On a laser machine's gantry, a saddle carries the motor that lifts the cutting head, with cables and hoses. Design the cover over them; it rides along at 80 m/min and 8 m/s². 200 a year, no press tools.

Datum: middle of the saddle's underside, x along the gantry, y toward the head, z up, in mm.

- Saddle: 158 wide, M4 threads in its +x side at y ±48, z 30.
- A drag chain, 85 wide, enters from +x, centred at y -192, z 208 to 272.
- A second chain, 76 x 50, leaves upward round x 0, y -28.
- A belt loop 30 wide runs out at the front, z 162 to 171.
- The -x side stays open until all lines are laid. A flat sheet then closes it, on M4 screws at y -220 and 60, z 262.
- A 6.5 laser fibre needs a tie at (-93.5, -222, 90), where it runs down and 27° forward. This keeps its bend radius above 100.

The cover is accelerated with the saddle, so weight counts: in 2 mm 5052 aluminium it comes to about 1.1 kg, in steel it would be three times that. It is laser cut, bent and powder coated.

Roof, front, rear and +x side are one piece. At -x there is only a 24 mm lip with two M4 threads, which takes the closing sheet later. The roof's top is at z 276, so its underside passes 2 mm over the first chain.

Each moving line has its own opening. The first chain gets a notch 90 mm wide in the side, open at the top, with 2.5 mm to spare at each edge. The second gets a hole of 86 x 60 mm, 5 mm clear all round. The belt passes a front window of 104 x 48 mm.

From the rear wall an ear reaches out to x -95.5 and folds forward. Two slots in it, turned by 27°, hold the fibre's tie in the direction that the loop needs.

The +x side runs down to z 21 and is screwed to the saddle there.

The model, in OpenSCAD:

```openscad
// Saddle cover.

$fn = 96;
eps = 0.01;

TIE_SLOT = [8, 4];
TRAY_T = 3;
Z_CHAIN = [50, 76, 150];  // height, width, bend radius
X_CHAIN_Y = -192;
SADDLE_W = 158;
SADDLE_FRONT = 120;
COVER_Y = [-262, 100];
COVER_TOP = 276;
COVER_HEM = 56;
COVER_CHIN = 104;
COVER_SKIRT = -94;
FIBRE_TIE = [-93.5, -222, 90];
FIBRE_SLANT = 27;
FIBRE_EAR = 18;
Z_PLATE_T = 14;
MAST_NECK_Y = 111;
SKIN = 2;

side = SADDLE_W / 2;
// middle of the Z chain's towed end, from the saddle
Z_CHAIN_Y = SADDLE_FRONT + Z_PLATE_T + MAST_NECK_Y + SKIN
    - 2 * Z_CHAIN[2] + Z_CHAIN[0] / 2;

function pair(half, centre = 0) = [centre - half, centre + half];

function arc(centre, r, from, to, steps = 24) =
    [for (i = [0:steps]) let (a = from + (to - from) * i / steps)
        centre + r * [cos(a), sin(a)]];

module block(x, y, z) {
    translate([x[0], y[0], z[0]])
        cube([x[1] - x[0], y[1] - y[0], z[1] - z[0]]);
}

module hole(at, d, depth) {
    translate(at - [eps, 0, 0])
        rotate([0, 90, 0])
            cylinder(d = d, h = depth + 2 * eps);
}

// Section of a sheet folded up at both ends; inside radii of one thickness.
module channel(ends, heights, t) {
    a = [ends[0] + 2 * t, 2 * t];
    b = [ends[1] - 2 * t, 2 * t];
    polygon(concat(
        [[ends[0], heights[0]]],
        arc(a, 2 * t, 180, 270),
        arc(b, 2 * t, 270, 360),
        [[ends[1], heights[1]], [ends[1] - t, heights[1]]],
        arc(b, t, 360, 270),
        arc(a, t, 270, 180),
        [[ends[0] + t, heights[0]]]
    ));
}

// A folded tray that stands on z = 0; walls: their heights at -x, +x, -y, +y. The corners are relieved.
module pan(x, y, walls, t) {
    relief = 2 * t + 0.5;
    gap = t + 0.5;

    translate([0, y[1] - relief, 0])
        rotate([90, 0, 0])
            linear_extrude(y[1] - y[0] - 2 * relief)
                channel(x, [walls[0], walls[1]], t);
    translate([x[0] + relief, 0, 0])
        rotate([90, 0, 90])
            linear_extrude(x[1] - x[0] - 2 * relief)
                channel(y, [walls[2], walls[3]], t);

    block([x[0], x[0] + t], [y[0] + gap, y[1] - gap], [relief, walls[0]]);
    block([x[1] - t, x[1]], [y[0] + gap, y[1] - gap], [relief, walls[1]]);
    block(x, [y[0], y[0] + t], [relief, walls[2]]);
    block(x, [y[1] - t, y[1]], [relief, walls[3]]);
}

// The same tray, open downward.
module lid(x, y, top, walls, t) {
    translate([0, 0, top])
        mirror([0, 0, 1])
            pan(x, y, walls, t);
}

module cover_flank(top) {
    rear = COVER_Y[0] + SKIN + 0.5;
    front = COVER_Y[1] - SKIN - 0.5;
    translate([side, 0, 0])
        rotate([90, 0, 90])
            linear_extrude(SKIN)
                polygon([
                    [rear, top], [rear, COVER_HEM],
                    [COVER_SKIRT, COVER_HEM], [COVER_SKIRT, 21],
                    [SADDLE_FRONT - 2, 21], [SADDLE_FRONT - 2, COVER_CHIN - 1],
                    [front, COVER_CHIN - 1], [front, top]
                ]);
}

module fibre_ear() {
    x = FIBRE_TIE[0] - SKIN;
    y = COVER_Y[0];
    end = FIBRE_TIE[1] + FIBRE_EAR;
    bend = [x + 2 * SKIN, y + 2 * SKIN];
    translate([0, 0, FIBRE_TIE[2] - FIBRE_EAR])
        linear_extrude(2 * FIBRE_EAR)
            polygon(concat(
                [[x, end]],
                arc(bend, 2 * SKIN, 180, 270),
                [[0, y], [0, y + SKIN]],
                arc(bend, SKIN, 270, 180),
                [[x + SKIN, end]]
            ));
}

// Slots for cable ties, beside the bundle.
module tie_slots(across) {
    translate(FIBRE_TIE)
        rotate([0, 90, 0])
            rotate([0, 0, FIBRE_SLANT])
                for (y = across)
                    translate([0, y, 0])
                        cube([TIE_SLOT[0], TIE_SLOT[1], 2 * TRAY_T], center = true);
}

difference() {
    union() {
        lid([-side, side + SKIN], COVER_Y, COVER_TOP,
            [24, 24, COVER_TOP - COVER_HEM, COVER_TOP - COVER_CHIN], SKIN);
        cover_flank(COVER_TOP - 20);
        fibre_ear();
    }

    tie_slots(pair(6));

    // the belt's way
    translate([0, COVER_Y[1] + 5, 168])
        rotate([90, 0, 0])
            linear_extrude(10)
                offset(r = 23)
                    square([104 - 2 * 23, 48 - 2 * 23], center = true);

    // the chains' ways
    block(pair(Z_CHAIN[1] / 2 + 5), pair(Z_CHAIN[0] / 2 + 5, Z_CHAIN_Y), pair(5, COVER_TOP));
    block(pair(8, side), pair(45, X_CHAIN_Y), [COVER_TOP - 71, COVER_TOP + eps]);

    for (y = pair(48))
        hole([side, y, 30], 4.5, SKIN);
    for (y = [-220, 60])
        hole([-side, y, 262], 4, SKIN);
}
```
